Two joints of a robot arm are driven by toothed belt onto the hollow input shaft of a reducer. This is the pulley on that shaft. The datum is the shaft's end face.

- The shaft is 54 mm outside with a 36 mm bore, and stands 7 mm free of the reducer's housing. Its face has six M4 threads, 4.5 mm deep, on a 45 mm circle.
- Belts are HTD 5 mm pitch, 9 mm wide in one joint and 12 mm in the other. The pulley has 40 teeth.
- The belt's middle may lie no more than 5 mm beyond the shaft's end, because the covers are shallow.
- In one joint a 35 mm cable tube, which doesn't spin with the shaft, passes through the middle.
- The motor's pulley has flanges. The belt must slide on here from the free side.
- Peak torque 6 N m, up to 4500 rpm. 600 a year.

The short distance to the belt decides the shape. I let the teeth overlap the shaft: a skirt reaches 4 mm back over its 54 mm end, so the 14 mm toothed face has its middle only 3 mm beyond the shaft. The skirt also centres the pulley and still clears the housing by 3 mm. Under the tooth roots 2.1 mm of metal is left, which is enough here, since 6 N m is only 6 / 0.0318 = 190 N at the pitch line.

Six M4 screws go through the 10 mm body into the shaft's face. At about 3.9 kN each they hold 6 × 3900 × 0.15 × 0.0225 = 79 N m by friction, so no key is needed.

There are no flanges, because the belt slides on from the end. The bore is 36 mm, like the shaft's. I turn the blank from 6061-T6, drill it and cut the teeth.

The part in build123d (millimetres):

```python
"""Reducer pulley 32."""

import functools
import math
from collections import namedtuple
from build123d import *

def polar(r, degrees):
    return r * math.cos(math.radians(degrees)), r * math.sin(math.radians(degrees))


def circle_of(d, count, start=0.0, step=None):
    return [polar(d / 2, start + k * (step or 360 / count)) for k in range(count)]


def aside(function):
    """Lets a helper build in a builder of its own, so that nothing leaks into the piece that calls it."""
    @functools.wraps(function)
    def built(*args, **words):
        with BuildPart(mode=Mode.PRIVATE):
            return function(*args, **words)
    return built


def polygon(*points):
    return Face(Wire.make_polygon([(*p, 0) for p in points]))


def prism(plane, face, z0, z1):
    """A sketch extruded from z0 to z1 over its plane."""
    return Solid.extrude(plane.offset(z0) * face, plane.z_dir * (z1 - z0))


def turned(points, plane=Plane.XY):
    """A profile of (radius, z) revolved about the plane's normal."""
    return plane.location * Solid.revolve(Plane.XZ * polygon(*points), 360, Axis.Z)


Thread = namedtuple("Thread", "pitch core clear head key")
M = {3: Thread(0.5, 2.5, 3.4, 5.5, 2.5), 4: Thread(0.7, 3.3, 4.5, 7, 3), 5: Thread(0.8, 4.2, 5.5, 8.5, 4), 6: Thread(1, 5, 6.6, 10, 5), 8: Thread(1.25, 6.8, 9, 13, 6),
     10: Thread(1.5, 8.5, 11, 16, 8)}
LEAD = 0.5
Unit = namedtuple("Unit", "name ratio od flange pcd m body depth out_z in_z bore shaft out_d out_pcd out_n out_m in_d in_pcd in_m deep grams wall hole")
UNIT_32 = Unit("size 32, 100 to 1, 137 N m rated, 216 average, 333 peak, bore 36", 100, 147, 11, 132, 5, 115, 32.5, 25, 39.5, 36, 44, 97, 72, 12, 5, 54, 45, 4, (7.5, 4.5), (3000, 870, 380), 11, 56)
Form = namedtuple("Form", "pitch back land tooth root corner depth hub flange blank")
HTD5 = Form(5, 1.17, 0.57, ((0.58, 1.94), (1.3, 1.3), (1.5, 0)), 1.56, 0.48, 2.16, 8, 1.5, 0.2)
FLANK = 7  # degrees
Ring = namedtuple("Ring", "unit form teeth recess face collar")  # a pulley on a reducer's input; its teeth start collar beyond the input's end, or back over the shaft where collar is negative
RING_32 = Ring(UNIT_32, HTD5, 40, 4, 14, -4)


def pitch_r(form, teeth):
    return teeth * form.pitch / (2 * math.pi)


Cut = namedtuple("Cut", "name kind plane points d depth")


def cutter(cut):
    r, depth = cut.d / 2, cut.depth
    if cut.kind == "tap":
        core, end = M[cut.d].core / 2, depth + 3 * M[cut.d].pitch
        return turned([(0, 0), (r, 0), (r, -depth), (core, -depth), (core, -end), (0, -end - core * math.tan(math.radians(20)))])
    if cut.kind == "ream":
        return turned([(0, 0), (r, 0), (r, -depth), (r - 0.1, -depth), (r - 0.1, -depth - 1), (0, -depth - 1 - (r - 0.1) * math.tan(math.radians(20)))])
    if cut.kind in ("blind", "mark"):
        return turned([(0, 0), (r, 0), (r, -depth), (0, -depth - r * math.tan(math.radians(20 if cut.kind == "blind" else 31)))])
    if cut.kind == "fit":
        return turned([(0, 0), (r + LEAD, 0), (r, -LEAD), (r, -depth), (0, -depth)])
    return turned([(0, 0), (r, 0), (r, -depth - 0.5 * (cut.kind == "thread")), (0, -depth - 0.5 * (cut.kind == "thread"))])


@aside
def arc_slot(points, width):
    """Round the origin, anticlockwise from the first point to the second."""
    a, b = (math.degrees(math.atan2(y, x)) for x, y in points)
    with BuildSketch() as sketch:
        SlotArc(Edge.make_circle(math.hypot(*points[0]), start_angle=a, end_angle=a + (b - a) % 360), width)
    return sketch.face()


def machine(cuts):
    """Takes the bores, holes and threads out of the piece that is being built."""
    for cut in cuts:
        if cut.kind == "groove":
            add(prism(cut.plane, arc_slot(cut.points, cut.d), -cut.depth, 0), mode=Mode.SUBTRACT)
        elif cut.kind not in ("pad", "back"):
            with Locations(*[cut.plane.location * Pos(*point) for point in cut.points]):
                add(cutter(cut), mode=Mode.SUBTRACT)


def edged(points):
    """A profile of (radius, z), in which a third number is a chamfer at that corner."""
    out = []
    for k, (r, z, *size) in enumerate(points):
        here = Vector(r, z)
        ways = [(Vector(*points[(k + s) % len(points)][:2]) - here).normalized() for s in (-1, 1)]
        out += [tuple(here + way * size[0])[:2] for way in ways] if size else [(r, z)]
    return out


def lathe_piece(profile, cuts=()):
    with BuildPart() as piece:
        with BuildSketch(Plane.XZ):
            add(polygon(*edged(profile)))
        revolve(axis=Axis.Z)
        machine(cuts)
    return piece.part


def tip_r(form, teeth):
    return round(pitch_r(form, teeth) - form.land, 2)


def half_groove(form, teeth, off=0.0):
    """One side of the groove on x, or of a line that far off it: the centres of root and tip radius, and where root, flank and tip radius end."""
    r, along, across = tip_r(form, teeth), Vector(*polar(1, FLANK)), Vector(*polar(1, FLANK + 90))
    root = Vector(r - form.depth + form.root, 0)
    beside = root + across * (form.root + form.corner)
    corner = beside + along * (math.sqrt((r - form.corner) ** 2 - beside.dot(across) ** 2) - beside.dot(along))
    return root, corner, root + across * (form.root - off), corner - across * (form.corner + off), corner.normalized() * (r + off)


def between_teeth(form, teeth, z0, z1):
    """All that is cut from a round blank to leave the teeth."""
    r, (_, corner, a, b, c) = tip_r(form, teeth), half_groove(form, teeth)
    crest = corner + ((b + c) / 2 - corner).normalized() * form.corner
    a2, b2, c2, crest2 = (Vector(p.X, -p.Y) for p in (a, b, c, crest))
    one = [Edge.make_three_point_arc(c2, crest2, b2), Edge.make_line(b2, a2), Edge.make_three_point_arc(a2, (r - form.depth, 0), a), Edge.make_line(a, b),
           Edge.make_three_point_arc(b, crest, c), Edge.make_three_point_arc(c, polar(r, 180 / teeth), c2.rotate(Axis.Z, 360 / teeth))]
    outline = Wire([edge.rotate(Axis.Z, k * 360 / teeth) for k in range(teeth) for edge in one])
    return prism(Plane.XY, Face(Wire.make_circle(r + 3), [outline]), z0, z1)


def ring_profile(ring):
    """The turned blank; z = 0 lies on the input shaft's end."""
    unit, r, top = ring.unit, tip_r(ring.form, ring.teeth) + ring.form.blank, ring.collar + ring.face
    return [(unit.bore / 2, 0), (unit.in_d / 2, 0), (unit.in_d / 2, -ring.recess, 0.3), (r, -ring.recess, LEAD), (r, top, LEAD), (unit.bore / 2, top, 0.3)]


def ring_cuts(ring):
    return [Cut("screw holes", "drill", Plane.XY.offset(ring.collar + ring.face), circle_of(ring.unit.in_pcd, 6), M[ring.unit.in_m].clear, ring.collar + ring.face)]


ring = RING_32

with BuildPart() as pulley:
    add(lathe_piece(ring_profile(ring), ring_cuts(ring)))
    add(between_teeth(ring.form, ring.teeth, ring.collar, ring.collar + ring.face), mode=Mode.SUBTRACT)

result = pulley.part
```
